Closing the rear of a servo motor's housing, this piece guides the rear bearing (35 x 11 mm, 71 N, free to slide, with a 1.5 mm spring behind and an O-ring against creep) and carries the encoder and power connector. From its front joint face, seen from the rear with y up, it meets a 74 mm housing bore with M4 threads at (±33.5, ±26), the bearing at 0, the encoder's plate on M3 screws at x = ±31.5 and 22 mm back, and at 36 mm an encoder housing with a 72.96 mm spigot 6 mm long and M3 screws at (±30.5, ±33.5). The connector, 25.7 mm square with M3 screws on a 20 mm pitch and a 16 mm wire passage, sits 40 mm above the axis at x = -16, 16 mm back; two stator plugs at 26.9 mm radius, 229 and 255 degrees, must be reachable afterwards, an M4 earth screw is needed, the inside is splash-proof, and 12,000 are made yearly.

So many features on different levels call for a die casting, in A380, with only seats, faces and screw holes machined. The outline is 80 mm square with its corners on a 100 mm circle.

A 4.5 mm wall carries the bearing hub, stiffened by five ribs. The seat is 35 mm, 12.5 mm deep for bearing and spring, with a groove for the creep O-ring. A curved window about 11 mm wide in that wall lets both plugs be joined after the shield is on. A shroud round the shaft, up to 21 mm, keeps the leads off it.

Two posts end at 22 mm for the encoder's plate, and a boss at 11 mm takes the earth screw. A slide forms the wire passage, and the top is milled flat for the connector's seal.

The corners outside the seals are cored out and have wells for the M4 heads. The connector's inner screw holes end blind in a thickened rib, so neither opens into the sealed room.

The part in CadQuery (millimetres):

```python
"""Rear shield."""

import math
import cadquery as cq

FLANGE_T = 8
BODY_W, BODY_CORNER_D = 80, 100
HOUSING_L = 138
SHIELD_L = 36
SHIELD_AT = FLANGE_T + HOUSING_L
STOCK = 0.5  # left on cast faces that are machined
LEAD_IN, CAST_R = 0.5, 0.8
SMALL_SEAT_D = 73
LARGE_SEAT_D = 74
SPIGOT_L = 6
SPIGOT_PLAY = 0.04
GROOVE_AT = 2
GROOVE_W = 2
GROOVE_DEPTH = 1.2
SEAL_RAMP_L, SEAL_RAMP_H = 1.2, 0.5
SHIELD_RECESS = SHIELD_L - SPIGOT_L - 0.5
M4_CLEAR = 4.5
M4_HEAD_SEAT_D = 7.5
SHIELD_SCREW_XY, SHIELD_SCREW_SEAT = (33.5, 26), 6
COVER_SCREW_XY = (30.5, 33.5)
SMALL_THREAD_L = 7
BASE_HOLE_L = 7
BACKING_W = 6.4
BACKING_Y = 31
BEARING_D = 35
BEARING_W = 11
HUB_D = 43
FLOATING_SEAT_D, SPRING_ROOM = BEARING_D, 1.5  # H6, in which the rear outer ring slides
CREEP_GROOVE_D, CREEP_GROOVE_AT = 37.5, 4.5  # for the O-ring that keeps it from creeping round
SHIELD_WALL, SHIELD_ROOM_D, SHIELD_HUB_END, SHIELD_HOLE_D, SHIELD_DRAFT = 4, 72, 16, 24, 0.6
POST_X, POST_W, POST_D, POST_TOP = 31.5, 6.2, 7.5, 22
EARTH_XY = (14, -24.2)
EARTH_TOP = 11
SHROUD_D, SHROUD_END = 29, POST_TOP - 1  # keeps the leads off the shaft
WINDOW_R, WINDOW_W, WINDOW_SPAN = 27.1, 11.2, 48  # the stator's two plugs pass the bearing wall
SHIELD_SPIGOT_BORE, SHIELD_RIB_ANGLES = 68.2, (0, 60, 150, 180, 300)
RIB_T, SHIELD_CORE_XY = 3, (23.6, 34.5)
FRONT_CORE_XY, REAR_CORE_XY = (-26.6, 31.8), (-25.5, 32.1)  # beside the wire passage
FIRST_COIL_ANGLE = 240
POWER_X = 16
POWER_AT = 162
BASE_SCREW_PITCH = 20
PASSAGE_D = 16


def corners(x, y):
    return [(x, y), (-x, y), (-x, -y), (x, -y)]


BASE_SCREWS = corners(BASE_SCREW_PITCH / 2, BASE_SCREW_PITCH / 2)


def turned(*points):
    """A round feature from the (diameter, z) pairs of its half section, revolved about z."""
    section = cq.Workplane("XZ").polyline([(d / 2, z) for d, z in points]).close()
    return section.revolve(360, (0, 0, 0), (0, 1, 0))


def circles(places, d, z):
    return cq.Workplane("XY", origin=(0, 0, z)).pushPoints(places).circle(d / 2)


def cones(places, d_low, z_low, d_high, z_high):
    """Drafted bosses, pegs or cores."""
    cone = cq.Solid.makeCone(d_low / 2, d_high / 2, z_high - z_low)
    return cq.Workplane("XY", origin=(0, 0, z_low)).pushPoints(places).eachpoint(lambda place: cone.moved(place), True)


def lofted(low, z_low, high, z_high):
    """A drafted feature between two sketches at their heights."""
    return (
        cq.Workplane("XY")
        .placeSketch(low.moved(cq.Location((0, 0, z_low))), high.moved(cq.Location((0, 0, z_high))))
        .loft()
    )


def rims(body, z, *diameters):
    """The round edges of these diameters at height z."""
    level = [edge for edge in body.edges("%CIRCLE").vals() if abs(edge.Center().z - z) < 0.01]
    return [edge for edge in level if any(abs(2 * edge.radius() - d) < 0.01 for d in diameters)]


def seams(before, feature, joined):
    """The edges where an added feature meets the body, which neither of them had before."""
    old = cq.Compound.makeCompound(before.edges().vals() + feature.edges().vals())
    return [edge for edge in joined.edges().vals()
            if old.distance(cq.Vertex.makeVertex(*edge.positionAt(0.4).toTuple())) > 0.001]


def join_upright(body, feature):
    """Adds a post or rib and rounds the edges along z where it meets a wall."""
    joined = body.union(feature)
    uprights = [edge for edge in seams(body, feature, joined) if abs(edge.tangentAt(0.5).z) > 0.9]
    return joined.newObject(uprights).fillet(CAST_R)


def spigot(seat_d, face, way):
    """(diameter, z) along a spigot with an O-ring groove, from its root on a face to its tip."""
    d, root = seat_d - SPIGOT_PLAY, seat_d - 2 * GROOVE_DEPTH
    steps = [(d, 0), (d, GROOVE_AT), (root, GROOVE_AT), (root, GROOVE_AT + GROOVE_W), (d, GROOVE_AT + GROOVE_W),
             (d, SPIGOT_L - LEAD_IN), (d - 2 * LEAD_IN, SPIGOT_L)]
    return [(across, face + way * along) for across, along in steps]


PASSAGE_DEPTH = 16


def shield_outline(grow, top):
    height = top + BODY_W / 2 + grow
    return (
        cq.Sketch()
        .push([(0, top - height / 2)])
        .rect(BODY_W + 2 * grow, height)
        .reset()
        .circle(BODY_CORNER_D / 2 + grow, mode="i")
    )


def post_outline(side, width):
    return cq.Sketch().push([(side * (POST_X + 2), 0)]).slot(4, width)


def backing_outline(grow):
    return (
        cq.Sketch()
        .push([(BASE_SCREW_PITCH / 2 - POWER_X, BACKING_Y - grow + 4)])
        .rect(BACKING_W + 2 * grow, 8)
        .reset()
        .vertices()
        .fillet(1.5 + grow)
        .reset()
    )


def window_outline(width):
    """A slot of this width along an arc about the shaft."""
    def at(r, angle):
        return (r * math.cos(math.radians(angle)), r * math.sin(math.radians(angle)))

    start, end = FIRST_COIL_ANGLE - WINDOW_SPAN / 2, FIRST_COIL_ANGLE + WINDOW_SPAN / 2
    inner, outer = WINDOW_R - width / 2, WINDOW_R + width / 2
    tip_r, tip_angle = math.hypot(WINDOW_R, width / 2), math.degrees(math.atan2(width / 2, WINDOW_R))
    return (
        cq.Sketch()
        .arc(at(outer, start), at(outer, FIRST_COIL_ANGLE), at(outer, end))
        .arc(at(outer, end), at(tip_r, end + tip_angle), at(inner, end))
        .arc(at(inner, end), at(inner, FIRST_COIL_ANGLE), at(inner, start))
        .arc(at(inner, start), at(tip_r, start - tip_angle), at(outer, start))
        .assemble()
    )


def passage_core(depth, above=2):
    """The slide that forms the wire passage under the power connector."""
    return cq.Workplane(obj=cq.Solid.makeCone(
        PASSAGE_D / 2 - 0.04 * depth, PASSAGE_D / 2 + 0.04 * above, depth + above,
        cq.Vector(-POWER_X, BODY_W / 2 - depth, POWER_AT - SHIELD_AT), cq.Vector(0, 1, 0)))


def shield_casting():
    """The rear shield as the two die halves form it, parted at its front face; its top carries stock."""
    end, tip = SHIELD_L + STOCK, -SPIGOT_L - STOCK
    casting = lofted(shield_outline(SHIELD_DRAFT / 2, BODY_W / 2 + 0.3 + SHIELD_DRAFT), -STOCK,
                     shield_outline(-SHIELD_DRAFT / 2, BODY_W / 2 + 0.3), end)

    # spigot, room, hub and its shroud, ribs, encoder posts and earth boss
    casting = casting.union(turned((SHIELD_SPIGOT_BORE - 0.9, -STOCK), (LARGE_SEAT_D + 1.2, -STOCK),
                                   (LARGE_SEAT_D + 0.7, tip), (SHIELD_SPIGOT_BORE, tip)))
    casting = casting.cut(turned((0, SHIELD_HUB_END), (HUB_D - 2, SHIELD_HUB_END), (HUB_D - 0.8, SHIELD_WALL),
                                 (SHIELD_ROOM_D - 2, SHIELD_WALL), (SHIELD_ROOM_D, end), (0, end)))
    for side in (1, -1):
        post = lofted(post_outline(side, POST_W + 1.4), SHIELD_WALL - 0.5, post_outline(side, POST_W), POST_TOP + STOCK)
        casting = join_upright(casting, post)
    backing = lofted(backing_outline(0.7), SHIELD_WALL - 0.5, backing_outline(0), SHIELD_RECESS - 0.5)
    casting = join_upright(casting, backing)
    casting = casting.union(cones([EARTH_XY], 10, SHIELD_WALL - 0.5, 9, EARTH_TOP + STOCK))
    casting = casting.edges().filter(lambda edge: abs(edge.Center().z - SHIELD_WALL) < 0.01).fillet(CAST_R - 0.2)

    rib = (
        cq.Workplane("XY", origin=(0, 0, SHIELD_WALL - 0.5))
        .center((HUB_D + SHIELD_ROOM_D) / 4 - 1, 0)
        .rect(17, RIB_T + 0.6)
        .extrude(6, taper=4)
    )
    ribs = cq.Workplane("XY").newObject(
        [rib.rotate((0, 0, 0), (0, 0, 1), angle).val() for angle in SHIELD_RIB_ANGLES])
    ribbed = casting.union(ribs)
    casting = ribbed.newObject(seams(casting, ribs, ribbed)).fillet(CAST_R - 0.3)

    casting = casting.union(cones([(0, 0)], SHROUD_D + 0.8, SHIELD_HUB_END, SHROUD_D, SHROUD_END))
    casting = casting.newObject(rims(casting, SHIELD_HUB_END, SHROUD_D + 0.8)).fillet(CAST_R)
    seat_end = BEARING_W + SPRING_ROOM - STOCK
    casting = casting.cut(turned((0, -STOCK), (BEARING_D - 0.6, -STOCK), (BEARING_D - 1.8, seat_end),
                                 (SHIELD_HOLE_D + 1.1, seat_end), (SHIELD_HOLE_D, SHROUD_END), (0, SHROUD_END)))
    casting = casting.newObject(
        rims(casting, -STOCK, SHIELD_SPIGOT_BORE - 0.9, LARGE_SEAT_D + 1.2) + rims(casting, seat_end, BEARING_D - 1.8)
    ).fillet(CAST_R)

    # window for the stator's plugs
    casting = casting.cut(lofted(window_outline(WINDOW_W), -STOCK, window_outline(WINDOW_W + 0.8), SHIELD_WALL + 1))

    # outside the sealed room the corners are cored out, and have wells for the shield's screws
    right, _, *lower = corners(*SHIELD_CORE_XY)
    return (
        casting
        .cut(cones([right, *lower], 4.8, 2.5, 6.6, end))
        .cut(cones([REAR_CORE_XY], 3.9, 21, 5.2, end))
        .cut(cones([FRONT_CORE_XY], 4.6, -STOCK, 3.3, 14.5))
        .cut(cones(corners(*SHIELD_SCREW_XY), M4_HEAD_SEAT_D, SHIELD_SCREW_SEAT, M4_HEAD_SEAT_D + 1.3, end))
    )


past, seat_end = BODY_CORNER_D + 2, BEARING_W + SPRING_ROOM
shield = shield_casting().cut(passage_core(PASSAGE_DEPTH))

# front face, spigot and the floating bearing's seat
shield = shield.cut(turned((past, 0), *spigot(LARGE_SEAT_D, 0, -1), (60, -SPIGOT_L), (60, -8), (past, -8)))
shield = shield.cut(turned((0, -STOCK), (FLOATING_SEAT_D + 2 * LEAD_IN, -STOCK), (FLOATING_SEAT_D, LEAD_IN - STOCK),
                           (FLOATING_SEAT_D, seat_end), (0, seat_end)))
shield = shield.cut(circles([(0, 0)], CREEP_GROOVE_D, CREEP_GROOVE_AT).extrude(GROOVE_W))

# rear face, and the seat of the encoder housing
shield = shield.cut(turned((0, SHIELD_RECESS), (SMALL_SEAT_D, SHIELD_RECESS), (SMALL_SEAT_D, SHIELD_L - SEAL_RAMP_L),
                           (SMALL_SEAT_D + 2 * SEAL_RAMP_H, SHIELD_L), (past, SHIELD_L), (past, SHIELD_L + 1),
                           (0, SHIELD_L + 1)))

# the top is milled flat for the power connector
shield = shield.cut(
    cq.Workplane("XY", origin=(0, BODY_W / 2, 0)).box(BODY_W, 2, SHIELD_L, centered=(True, False, False)))

# the inner two threads are blind; the outer two run out into the corner's cores, outside the seals
connector = cq.Workplane("XZ", origin=(-POWER_X, BODY_W / 2, POWER_AT - SHIELD_AT))
shield = shield.cut(connector.pushPoints([(x, y) for x, y in BASE_SCREWS if x > 0]).circle(1.5).extrude(BASE_HOLE_L))
shield = shield.cut(connector.pushPoints([(x, y) for x, y in BASE_SCREWS if x < 0]).circle(1.5).extrude(BASE_HOLE_L + 2))

posts = [(POST_X, 0), (-POST_X, 0)]
shield = (
    shield
    .cut(circles(posts, POST_D, POST_TOP).extrude(SHIELD_L - POST_TOP))
    .cut(circles(posts, 3, POST_TOP).extrude(-SMALL_THREAD_L - 2))
    .cut(circles([EARTH_XY], 10, EARTH_TOP).extrude(1))
    .cut(circles([EARTH_XY], 4, EARTH_TOP).extrude(-EARTH_TOP - 1))
    .cut(circles(corners(*SHIELD_SCREW_XY), M4_CLEAR, 0).extrude(SHIELD_SCREW_SEAT))
    .cut(circles(corners(*COVER_SCREW_XY), 3, SHIELD_L).extrude(-SMALL_THREAD_L - 2))
)

result = shield
```
